We want a white upper cover over the black body of a toy dart launcher. It hides the seam and gives the launcher its shape. It carries nothing except a child's grip.

Take the tilt axis as datum, and measure forward, up and sideways from the launcher's middle. The body is up to 17.2 high and 17.2 to each side. It has holes of 3.2 in its top at 30 and 55 forward, where the top is 17.2 and 16.9 up. They go right through its wall of 1.6. Under the front hole the barrels turn, up to 12.5 high. Under the rear one the hammer slides, up to 12.4 high, and a rib 14.5 up stands under a third of the hole. Over the tilt axis the body's top is 16 up. A muzzle ring, 30.5 in diameter, sits from 66 to 73 forward. Round cheeks of 12 radius stand at the tilt axis on both sides, from 10 to 18 out, and the launcher tilts between them.

The robot's head turns beside it and sweeps a circle of 57 radius. The centre of that circle is 77.5 to one side and 11 forward. One per robot, 100,000 a year.

The cover is an arched shell of white ABS, 1.6 mm thick and open at both ends, so a mould that opens upward makes it without slides. It runs from 70 mm forward to 14 mm behind the tilt axis. At its widest it is 20.8 mm to each side, which clears the turning head.

Its lower edge is stepped. It comes down to 2 mm above the middle near the front, and rises to 13 mm beside the tilt axis. That clears the 12 mm cheeks at every tilt, since they are round about the same axis.

Two pegs of 3 mm stand under the crown and are glued into the body's holes. They end 15.3 mm up, so they fill the thickness of the body's wall and stay 2.8 mm above the barrels and 2.9 above the hammer. The glue goes thinly on the pegs and never into the holes, which are open below: a drop would fall on the barrels or the hammer.

A rib and two feet, all 1 mm thick, sit on the body and set the cover's height. Without them the cover, pressed down at the rear while the glue is wet, can sink by more than the 1 mm that its edge has over the cheeks, and then it rubs on them. The rib is 7 mm long, crosses the front peg and ends 16.9 mm up. The feet stand over the tilt axis, from 5 to 7 mm out on each side, and end 15.6 mm up, since the body's rounded top is down to 15.5 there. A single flat rib in the middle would rock on that top, and at 5 degrees one edge is down on its cheek. At the rear peg the feet would be 30 mm in front of the tilt axis, and the cover could still tip on them: the edge sinks 1 mm there when the front peg lifts by 0.8. A screw would show on top, and nothing here needs one.

On each side there is a shallow slot, sunk 0.6 mm.

CAD program (build123d, mm):

```python
"""Pod top cover. The origin is on the tilt axis, in the launcher's middle; x runs to the rear, so forward is -x, and z runs up."""

import math
from collections import namedtuple
from build123d import *

WALL = 1.6
DRAFT = 0.6
SKIN_DRAFT = 2
POD_PEGS = (-55, -30)
REST_T = 1
COVER_RESTS = [(POD_PEGS[0], -3.5, 3.5, 16.9), (0, -7, -5, 15.6), (0, 5, 7, 15.6)]  # a rib and two feet that sit on the body: place, from, to, height of the lower end
POD_COVER = [(-70, -17.3, 17.3, 17.6, 2), (-61, -18.8, 18.8, 19.4, 2), (-46, -20.8, 20.8, 21.5, 2.05), (-28, -20.8, 20.8, 22, 2.2), (-8, -17.5, 17.5, 21, 2.5), (6, -15.5, 15.5, 18.8, 2.7), (14, -14, 14, 15, 2.5)]
COVER_VENT = (-42, -31, 12.6, 14.8, 1)
TOP_HEM = [(-76, 15), (-68, 11), (-60, 9.5), (-53, 2), (-45, 2), (-41, 7), (-20, 7), (-10, 13), (20, 13)]
MOUTH_LEAN = 4  # degrees, at the cover's front end, where the mould's halves shut


def lean(height, degrees=DRAFT):
    return abs(height) * math.tan(math.radians(degrees))


def box(x0, x1, y0, y1, r=0):
    return [(x0, y0, r), (x1, y0, r), (x1, y1, r), (x0, y1, r)]


def turns(corners):
    """For each corner: its point, the ways in and out, and the angle it turns by, positive where the outline is convex."""
    points = [Vector(c[0], c[1]) for c in corners]
    hand = math.copysign(1, sum(p.cross(q).Z for p, q in zip(points, points[1:] + points[:1])))
    for k, p in enumerate(points):
        into, out = (p - points[k - 1]).normalized(), (points[(k + 1) % len(points)] - p).normalized()
        yield p, into, out, hand * math.atan2(into.cross(out).Z, into.dot(out)), hand


def inset(corners, by):
    moved = []
    for corner, (p, into, out, angle, hand) in zip(corners, turns(corners)):
        p += Vector(0, 0, hand).cross(into + out) * (by / (1 + into.dot(out)))
        r = corner[2] if len(corner) > 2 else 0
        moved.append((p.X, p.Y, r and max(r - math.copysign(1, angle) * by, 0.2)))
    return moved


def shares(corners):
    """The share of the side before and of the side after that each corner's radius takes."""
    sides = [math.dist(c[:2], d[:2]) for c, d in zip(corners, corners[1:] + corners[:1])]
    wants = [c[2] * math.tan(abs(turn[3]) / 2) for c, turn in zip(corners, turns(corners))]
    fits = [min(1, 0.96 * side / (a + b + 1e-9)) for side, a, b in zip(sides, wants, wants[1:] + wants[:1])]
    takes = [want * min(fits[k - 1], fits[k]) for k, want in enumerate(wants)]
    return [(take / sides[k - 1], take / sides[k]) for k, take in enumerate(takes)]


def outline(corners, z=0):
    points, edges, ends = [Vector(c[0], c[1], z) for c in corners], [], []
    for k, (before, after) in enumerate(shares(corners)):
        p = points[k]
        ends.append((p + (points[k - 1] - p) * before, p + (points[(k + 1) % len(points)] - p) * after))
    for k, (start, end) in enumerate(ends):
        if (end - start).length > 1e-6:
            edges.append(Edge.make_tangent_arc(start, points[k] - start, end))
        edges.append(Edge.make_line(end, ends[(k + 1) % len(ends)][0]))
    return Wire(edges)


def taper(first, z0, last, z1):
    return Solid.make_loft([outline(first, z0), outline(last, z1)], ruled=True)


def slab(corners, z0, z1, draft=DRAFT):
    """A prism that has these corners at z0 and narrows toward z1; a negative draft widens it."""
    return taper(corners, z0, inset(corners, lean(z1 - z0, draft)), z1) if draft else Solid.extrude(Face(outline(corners, z0)), (0, 0, z1 - z0))


def peg(at, d, z0, z1, draft=DRAFT):
    """A round pin of diameter d at z0 that narrows toward z1; a negative draft widens it."""
    plane = Plane((at[0], at[1], z0), x_dir=(0.8, 0.6, 0), z_dir=(0, 0, z1 - z0))
    return Solid.make_cone(d / 2, d / 2 - lean(z1 - z0, draft), abs(z1 - z0), plane) if draft else Solid.make_cylinder(d / 2, abs(z1 - z0), plane)


def skinned(sections, closed):
    """A smooth solid over control sections, each a chain of Bezier segments; every third section lies on the skin."""
    faces = [Face.make_bezier_surface([s[j] for s in sections[k:k + 4]]) for k in range(0, len(sections) - 1, 3) for j in range(len(sections[0]))]
    chords = [] if closed else [Edge.make_line(s[-1][-1], s[0][0]) for s in (sections[0], sections[-1])]
    for k, section in enumerate((sections[0], sections[-1])):
        faces.append(Face(Wire([*(Edge.make_bezier(*segment) for segment in section), *chords[k:k + 1]])))
    if not closed:
        rims = [Edge.make_bezier(*(s[end][end] for s in sections[k:k + 4])) for end in (0, -1) for k in range(0, len(sections) - 1, 3)]
        faces.append(Face(Wire([*rims, *chords])))
    return Solid(Shell(faces))


def rates(rows, ends):
    """Steps between rows, and the slopes of curves that pass through them without overshooting; a round end turns inward."""
    steps = [math.hypot(b[0] - a[0], max(abs(v - u) for u, v in zip(a[1:4], b[1:4]))) for a, b in zip(rows, rows[1:])]
    chords = [[(v - u) / h for u, v in zip(a, b)] for a, b, h in zip(rows, rows[1:], steps)]
    middle = [[2 * p * q / (p + q) if p * q > 0 else 0 for p, q in zip(a, b)] for a, b in zip(chords, chords[1:])]
    first, last = ([c[0] * 0.2, *(v * 1.5 for v in c[1:4]), *c[4:]] if is_round else c for c, is_round in zip((chords[0], chords[-1]), ends))
    return steps, [first, *middle, last]


def inner_rows(rows, wall, ends):
    """The rows of the room inside a wall. It runs on past an end that isn't round."""
    moved = []
    for k, (row, rate) in enumerate(zip(rows, rates(rows, ends)[1])):
        grows = [-rate[1] / rate[0], rate[2] / rate[0], rate[3] / rate[0]]
        shift = wall * sum(g / math.hypot(1, g) for g in grows) / 3
        if k in (0, len(rows) - 1):
            shift = (wall if ends[k > 0] else -0.5 * (wall > 0)) * (-1 if k else 1)
        low, high, top = (wall * math.hypot(1, g) - shift * g for g in grows)
        moved.append((row[0] + shift, row[1] + low, row[2] - high, row[3] - top, *row[4:]))
    return moved


def control_rows(rows, wall, ends):
    rows = inner_rows(rows, wall, ends) if wall else rows
    (steps, slopes), net = rates(rows, ends), [rows[0]]
    for a, b, p, q, h in zip(rows, rows[1:], slopes, slopes[1:], steps):
        net += [[v + s * h / 3 for v, s in zip(a, p)], [v - s * h / 3 for v, s in zip(b, q)], b]
    return net


def arch(rows, wall=0.0, along="y", ends=(True, True), crest=None):
    """A half shell's body, lofted through arches (place, from, to, height, fullness): fullness 2 is an ellipse, 5 nearly square.
    A sixth size is the fullness on the far side of the crest. With wall: the room inside."""
    net, sections, floor = control_rows(rows, wall, ends), [], -0.5 * (wall > 0)
    for place, low, high, top, *fullness in net:
        near, far = ((2 ** (-1 / n) - 0.5) / 0.375 for n in (fullness[0], fullness[-1]))
        middle, tilt = (low + high) / 2 if crest is None else crest, lean(1, SKIN_DRAFT) * (1 - 2 * (place - net[0][0]) / (net[-1][0] - net[0][0]))
        spots = [(low, floor), (low + lean(near * top, SKIN_DRAFT), near * top), (middle - near * (middle - low), top), (middle, top),
                 (middle + far * (high - middle), top), (high - lean(far * top, SKIN_DRAFT), far * top), (high, floor)]
        points = [Vector(v, place + tilt * z, z) if along == "y" else Vector(place + tilt * z, v, z) for v, z in spots]
        sections.append([points[:4], points[3:]])
    return skinned(sections, False)


Form = namedtuple("Form", "body room openings wells studs", defaults=((), (), ()))


def pod_cover_form(hem, vents=False):
    """A white cover over the black pod; hem is its stepped edge, seen from the side."""
    ends = (False, False)
    edge = Face(Wire.make_polygon([(x, -70, z) for x, z in [(hem[0][0], -1), *hem, (hem[-1][0], -1)]]))
    with BuildPart() as body:
        add(arch(POD_COVER, along="x", ends=ends))
    with BuildPart() as room:
        add(arch(POD_COVER, WALL, "x", ends))
        add(slab(box(POD_COVER[0][0] - 0.9, 40, -40, 40), -1, 30, MOUTH_LEAN), mode=Mode.INTERSECT)  # the mould's halves shut on this slope, in front of the open end
        add([peg((x, 0), 3, 15.3, 30, -DRAFT) for x in POD_PEGS], mode=Mode.SUBTRACT)
        add([slab(box(x - REST_T / 2, x + REST_T / 2, y0, y1), z, 30, -DRAFT) for x, y0, y1, z in COVER_RESTS], mode=Mode.SUBTRACT)  # they set the cover's height
    below = Solid.extrude(edge, (0, 140, 0)) - [peg((x, 0), 3, 15.3, 30, -DRAFT) for x in POD_PEGS]
    slots = [slab([(x, side * y, r) for x, y, r in box(*COVER_VENT)], 10, 30, -1) - arch(POD_COVER, 0.6, "x", ends) for side in (-1, 1) if vents]
    return Form(body.part, room.part, [below], slots)


form = pod_cover_form(TOP_HEM, vents=True)

with BuildPart() as piece:
    add(form.body)
    add(form.room, mode=Mode.SUBTRACT)
    for cuts in (form.openings, form.wells):
        if cuts:
            add(list(cuts), mode=Mode.SUBTRACT)
    if form.studs:
        add(list(form.studs))

result = piece.part
```
